One motor extends two telescopic arms together, while the arms move closer or apart to suit the load. This shaft carries the drive to both. Positions are from the middle between the arms.

- One pinion per arm, pitch radius 39 mm. Each slides along the shaft while it is driven: its hub grips between 278 and 319.5 mm at the widest and between 138 and 179.5 mm at the narrowest, on either side.
- Up to 19 mm can pass through the pinions, which have bearings of their own.
- Bearing 6002 (15 × 32 × 9 mm) at −386 to −377 mm.
- Belt pulley: bore 14 mm, 5 mm key, from −429.5 to −391.5 mm. The belt pulls with about 1,000 N at −414.5 mm.
- Torque up to 21.5 N m, at worst all to the farther pinion, which may then lag 1 mm behind the other at its pitch radius.
- 60 a year.

The shaft must turn the pinions and let them slide, along more than 600 mm. A round shaft would need a long key seat or a spline cut along it. Bright hexagon bar in C45 does the job as delivered: it is sawn to length, and only one end is machined.

The size is 15.9 mm across flats, 18.3 mm over the corners, so it passes the pinions' 19 mm. Stiffness is the test. With 0.115 × 15.9⁴ = 7,300 mm⁴, the twist over the 600 mm between the pinions is 21,500 × 600 / (80,000 × 7,300) = 0.022 rad, or 0.86 mm at the pitch radius.

At the drive end the bar is turned to 15 mm for the bearing, which stops against the hexagon's shoulder, and to 14 mm for the pulley. The key seat is 3 mm deep. The 11 mm round left under it carries 16 × 21,500 / (π × 11³) = 82 MPa in shear and, 19.5 mm from the belt's middle, 1,000 × 19.5 / 131 = 149 MPa in bending. That is about 206 MPa combined; cold-drawn C45 yields above 400 MPa. The other end runs to 352 mm, past the pinion's grip at its widest.

CAD program (CadQuery, mm):

```python
"""Hexagon shaft."""

import math
import cadquery as cq

PL8 = 12.7
PL12 = 19.05
BEARINGS = {6002: (15, 32, 9, 20.4)}  # bore, outside, width, inner ring
SMALL_KEY = (5, 32, 3, 2.3)  # DIN 6885 A: width, length, depth in the shaft, depth in the hub
CENTRE_HOLE = 4
REACH_MOTOR = dict(shaft=(14, 38))
JOIST, JOIST_X = (PL12, 38.1), 367.5
HEX = 15.875
HEX_END = (-430, 352)
REACH_PLATE_T = PL8
REACH_KEY_X = -411


def keyway(z, radius, size):
    """The seat of a parallel key in a shaft along Z."""
    w, length, depth, _ = size
    plane = cq.Plane(origin=(radius - depth, 0, z), xDir=(0, 0, 1), normal=(1, 0, 0))
    return cq.Workplane(plane).slot2D(length, w).extrude(w)


REACH_FACE = -JOIST_X - JOIST[0] / 2
HEX_STEP = REACH_FACE - REACH_PLATE_T


def make_hexagon_shaft():
    seat_r, end_r = BEARINGS[6002][0] / 2, REACH_MOTOR["shaft"][0] / 2
    hexagon = (
        cq.Workplane("XY", origin=(0, 0, REACH_FACE))
        .polygon(6, HEX / math.cos(math.radians(30)))
        .extrude(HEX_END[1] - REACH_FACE)
    )
    # the turned end, with its centre hole
    journal = (
        cq.Workplane("XZ")
        .polyline([
            (0, HEX_END[0] + CENTRE_HOLE / 2),
            (CENTRE_HOLE / 2, HEX_END[0]),
            (end_r - 0.5, HEX_END[0]),
            (end_r, HEX_END[0] + 0.5),
            (end_r, HEX_STEP - 0.5),
            (seat_r, HEX_STEP),
            (seat_r, REACH_FACE),
            (0, REACH_FACE),
        ])
        .close()
        .revolve(360, (0, 0, 0), (0, 1, 0))
    )
    return hexagon.union(journal).cut(keyway(REACH_KEY_X, end_r, SMALL_KEY))


result = make_hexagon_shaft()
```
